- Joins an oil-tight chain case to a flat aluminium wall, over a gasket 1 mm thick when squeezed. The case must come off for chain work.
- Datum: the drive sprocket's centre; x forward, y up.
- The case's side is a 3 mm band of 5052 sheet. Its outer face runs through (0, 57), (518, -116), (550, -179), (530, -246), (468, -280), (185, -202) and (0, -67), and is mirrored about x = 0.
- Keep clear of a round flange, 112 mm across, at (0, -162), and of posts, 32 mm across, at (±440, -47). From 7 mm off the wall the round flange is 116 mm across; it parts from the wall before the case comes off.
- The wall can be tapped wherever needed.
- Load: splashing oil inside, up to 0.5 m of water outside.
- 80 a year.

The joint must seal along more than two metres of edge against only 5 kPa, so stiffness between screws matters more than strength. I cut a closed ring from 5 mm 5052, which welds to the band. It is (5/3)³ = 4.6 times as stiff as the band's own sheet would be.

The ring's inner edge is flush with the band's inside, so nothing catches the chain or holds oil. Outside the band it extends 19 mm. The 24 holes for M5 screws lie 11 mm out from the band. A 9.5 mm head then leaves 6 mm for the weld, and 8 mm remains from hole centre to edge. No two neighbouring screws are more than about 145 mm apart.

At its tightest the ring passes the round flange by 1.6 mm sideways, and the posts by nearly 6. The round flange's wider part reaches just over the ring's edge. Ring and squeezed gasket stand 6 mm off the wall, which leaves 1 mm under it, so the ring must not be made thicker. Laser cutting holds this outline without tooling. The edges are broken before coating, since hands meet them in service.

CAD program (build123d, mm):

```python
"""Case flange. Its origin lies 492 mm below the drive sprocket's centre."""

import math
from build123d import *

def sin(angle):
    return math.sin(math.radians(angle))


def cos(angle):
    return math.cos(math.radians(angle))


def polar(radius, angle, centre=(0, 0)):
    return (centre[0] + radius * cos(angle), centre[1] + radius * sin(angle))


def mirrored(half):
    """A run of corners, followed by its mirror image about the upright axis."""
    return [*half, *[(-p[0], *p[1:]) for p in reversed(half) if p[0]]]


def along(a, b, distance, left=0):
    way = (Vector(*b[:2]) - Vector(*a[:2])).normalized()
    return (a[0] + way.X * distance - way.Y * left, a[1] + way.Y * distance + way.X * left)


def corner_run(points):
    """Lines (start, end) and arcs (start, middle, end) round closed corners. A corner's third number is a radius, or a chamfer if negative."""
    corners = []
    for k, p in enumerate(points):
        here, size = Vector(*p[:2]), p[2] if len(p) > 2 else 0
        back, on = ((Vector(*q[:2]) - here).normalized() for q in (points[k - 1], points[(k + 1) % len(points)]))
        half = back.get_angle(on) / 2
        if size > 0:
            leg = size * cos(half) / sin(half)
            corners.append((here + back * leg, here + (back + on).normalized() * (size / sin(half) - size), here + on * leg))
        else:
            corners.append((here - back * size, here - on * size))
    run = [part for k, corner in enumerate(corners) for part in (corner, (corner[-1], corners[(k + 1) % len(corners)][0]))]
    return [part for part in run if (part[0] - part[-1]).length > 1e-5]


def outline(points, plane=Plane.XY):
    """A sketch inside closed corners."""
    if sum(a[0] * b[1] - a[1] * b[0] for a, b in zip(points, [*points[1:], points[0]])) < 0:
        points = points[::-1]
    return plane * Face(Wire([Edge.make_line(*part) if len(part) == 2 else Edge.make_three_point_arc(*part) for part in corner_run(points)]))


CLEAR = {3: 3.4, 4: 4.5, 5: 5.5, 6: 6.6, 8: 9, 10: 11, 12: 13.5}
TYRE_R = 305
AXLE_Y = 457
MOTOR_Z = 492
DRIVE_TEETH = 15
WHEEL_TEETH = 28
IDLER_TEETH = 10
CHAIN_PITCH = 15.875
DRIVE_R, WHEEL_R, IDLER_R = (CHAIN_PITCH / 2 / sin(180 / teeth) for teeth in (DRIVE_TEETH, WHEEL_TEETH, IDLER_TEETH))
CHAIN_SPAN = math.hypot(AXLE_Y, MOTOR_Z - TYRE_R)
CHAIN_FALL, CHAIN_SPREAD = math.degrees(math.atan2(MOTOR_Z - TYRE_R, AXLE_Y)), math.degrees(math.asin((WHEEL_R - DRIVE_R) / CHAIN_SPAN))
CASE_T = 3
CASE_FLANGE_T = 5
CASE_ROOM = 16
IDLER_THROW = 25
IDLER_PHASE = 11.25
IDLER_ROOM = 44
LOWER_STRAND = [polar(r, -90 - CHAIN_FALL - CHAIN_SPREAD, c) for r, c in ((DRIVE_R, (0, MOTOR_Z)), (WHEEL_R, (AXLE_Y, TYRE_R)))]
IDLER_AT = along(*LOWER_STRAND, 255, IDLER_THROW * cos(IDLER_PHASE) - IDLER_R - 0.1)


def drill(plane, spots, diameter, depth):
    """Holes that go in from the plane, against its normal."""
    with Locations(*[plane.location * Pos(*spot) for spot in spots]):
        Cylinder(diameter / 2, depth, align=(Align.CENTER, Align.CENTER, Align.MAX), mode=Mode.SUBTRACT)


def level(z):
    return Plane.XY.offset(z)


def lower_tangent(a, radius_a, b, radius_b):
    """The angle at which one line touches two circles from below."""
    return math.degrees(math.atan2(b[1] - a[1], b[0] - a[0]) - math.acos((radius_a - radius_b) / math.dist(a, b)))


def case_line(room):
    """One half of the chain case, from its ridge round the wheel's sprocket and the idler to its crotch, that far outside the chain's pitch line or, at the idler, a circle of radius IDLER_ROOM."""
    wheel, upper = (AXLE_Y, TYRE_R), 90 - CHAIN_FALL + CHAIN_SPREAD
    lower, inner = lower_tangent(IDLER_AT, IDLER_ROOM, wheel, WHEEL_R), lower_tangent((0, MOTOR_Z), DRIVE_R, IDLER_AT, IDLER_ROOM)
    step = (upper - lower) / 4
    corners = [polar((WHEEL_R + room) / cos(step / 2), upper - step * (k + 0.5), wheel) for k in range(4)]
    knee = polar((IDLER_ROOM + room) / cos((lower - inner) / 2), (lower + inner) / 2, IDLER_AT)
    return [(0, MOTOR_Z + (DRIVE_R + room) / sin(upper)), *corners, knee, (0, MOTOR_Z + (DRIVE_R + room) / sin(inner))]


def case_screws():
    line = case_line(CASE_ROOM + 11)
    return mirrored([*[along(line[0], line[1], s) for s in (65, 180, 295, 410)], *line[1:5], *[along(line[5], line[4], s) for s in (175, 50)], *[along(line[6], line[5], s) for s in (170, 50)]])


def case_outline(room):
    return outline([(*p, 6) for p in mirrored(case_line(room))])


thickness = CASE_FLANGE_T

with BuildPart() as piece:
    extrude(case_outline(CASE_ROOM + 19), thickness)
    extrude(case_outline(CASE_ROOM - CASE_T), thickness, mode=Mode.SUBTRACT)
    drill(level(thickness), case_screws(), CLEAR[5], thickness)

result = piece.part
```
